One removable base for the electrics of a 24 V driverless carrier, 300 a year.

Datum: midway between two lengthwise rails, level with their first pair of M5 threads; x runs away from the battery tray.

- Threads: x = 0 and 260 mm, y = ±180 mm. The rails cover y = 167.5 to 192.5 mm on both sides.
- A cross tube touches the underside from x = 87.5 to 112.5 mm.
- Free length: x = -35 to 294 mm. The walls are 437 mm apart.
- A door stay swings through at x = -21.5 to -20 mm, from the wall at -y in to y = -134 mm.
- To carry: a 330 mm mounting rail (M4, 296 mm apart) and a 50 mm one (36 mm apart); two motor drivers 75 x 118 mm (M4, 50 x 108 mm); a 100 x 160 mm circuit board on six M3 supports (four at 88 x 148 mm, and two on its middle line, 64 mm apart along x); a sounder for a 22 mm hole, facing down.
- Cables rise from below on both sides of the tube, and others come along the wall at -y.
- All units but the sounder are changed from above. Total load 25 N.

The load is light and the cross tube supports the middle, so a flat 2 mm sheet needs no folds. Galvanised DX51D comes protected: after the laser it is only deburred, and goes to assembly with no coating step.

The plate is 318 x 390 mm, from x = -29 to 289 mm, with 5.5 mm holes over the rails' threads. A corner notch of 12 x 66 mm passes the door stay with 3 mm beside it and 5 mm beyond its tip.

The screwed units have to come off from above, so the M4 holes are 5.4 mm, for press nuts on the underside, and the board's six are 4.2 mm, for pressed standoffs. All of them avoid the rails and the tube; the nearest nuts, the drivers', clear the tube by 3.5 mm.

Three 30 mm holes take cable grommets: at x = 67 and 133 mm on the middle line, one on each side of the tube, and at x = 220, y = -120 mm for the signals. The sounder has a 22.3 mm hole.

CAD program (build123d, mm):

```python
"""Electrical plate. The brief's datum lies at x = 15, y = 0 here; z = 0 is the underside, and z points up."""

from build123d import *

GROMMET_D = 30
RAIL_Y = 180
CONTROL_HOLE = 22.3
SHELF_T, SHELF_W = 2, 390
PLATE_X, PLATE_L, PLATE_SCREWS = 145, 318, 260
PLATE_NOTCH = (12, 66)  # for the door's rear stay
DIN_X = 38
DIN_SCREWS = 296
RADIO_AT = (276, 126)
RADIO_SCREWS = 36
DRIVER_X = 160
DRIVER_Y = 104
DRIVER_HOLES = (50, 108)
CONTROLLER_X = 250
CORNER_HOLES = (88, 148)
MIDDLE_HOLES = 64
PLATE_GROMMETS = (82, 0), (148, 0), (235, -120)  # safety, motor and signal cables
SOUNDER_AT = (226, 125)  # it faces down
CLEARANCE = {3: 3.4, 4: 4.5, 5: 5.5, 6: 6.6, 8: 9}
CLINCH = {3: (6.3, 1.5, 4.2), 4: (7.9, 2, 5.4), 5: (8.7, 2, 6.4), 6: (11, 4, 8.7)}  # body, height, hole
X, Y, Z = Vector(1, 0, 0), Vector(0, 1, 0), Vector(0, 0, 1)
LOW = (Align.CENTER, Align.CENTER, Align.MIN)
SIDES = (-1, 1)


def drill(points, along, d, depth):
    """Holes that start at the points and run along a direction."""
    with Locations(*[at(p, along) for p in points]):
        Cylinder(d / 2, depth, align=LOW, mode=Mode.SUBTRACT)


def at(point, z_dir=Z, x_dir=None):
    """The place of a piece whose origin lies at the point and whose z points that way."""
    return Location(Plane(point, x_dir or (Y if abs(Vector(z_dir).X) > 0.9 else X), z_dir))


def grid(dx, dy, z=0, x=0, y=0):
    """The corners of a rectangle, or the ends of a line if one side is 0."""
    return [(x + i * dx / 2, y + j * dy / 2, z) for i in (SIDES if dx else (0,)) for j in (SIDES if dy else (0,))]


DIN_HOLES = grid(0, DIN_SCREWS, x=DIN_X) + grid(RADIO_SCREWS, 0, 0, *RADIO_AT)
DRIVER_SCREWS = [p for s in SIDES for p in grid(*DRIVER_HOLES, x=DRIVER_X, y=s * DRIVER_Y)]
CONTROLLER_HOLES = grid(*CORNER_HOLES) + grid(MIDDLE_HOLES, 0)
STANDOFFS = [(CONTROLLER_X + x, y, 0) for x, y, _ in CONTROLLER_HOLES]

with BuildPart() as plate:
    with BuildSketch() as outline:
        with Locations((PLATE_X, 0)):
            Rectangle(PLATE_L, SHELF_W)
        with Locations((PLATE_X - PLATE_L / 2, -SHELF_W / 2)):
            Rectangle(*PLATE_NOTCH, align=Align.MIN, mode=Mode.SUBTRACT)
        fillet(outline.vertices(), 5)
    extrude(amount=SHELF_T)
    drill(grid(PLATE_SCREWS, 2 * RAIL_Y, x=PLATE_X), Z, CLEARANCE[5], SHELF_T)
    drill([(x, y, 0) for x, y in PLATE_GROMMETS], Z, GROMMET_D, SHELF_T)
    drill([(*SOUNDER_AT, 0)], Z, CONTROL_HOLE, SHELF_T)
    drill(DIN_HOLES + DRIVER_SCREWS, Z, CLINCH[4][2], SHELF_T)
    drill(STANDOFFS, Z, 4.2, SHELF_T)

result = plate.part
```
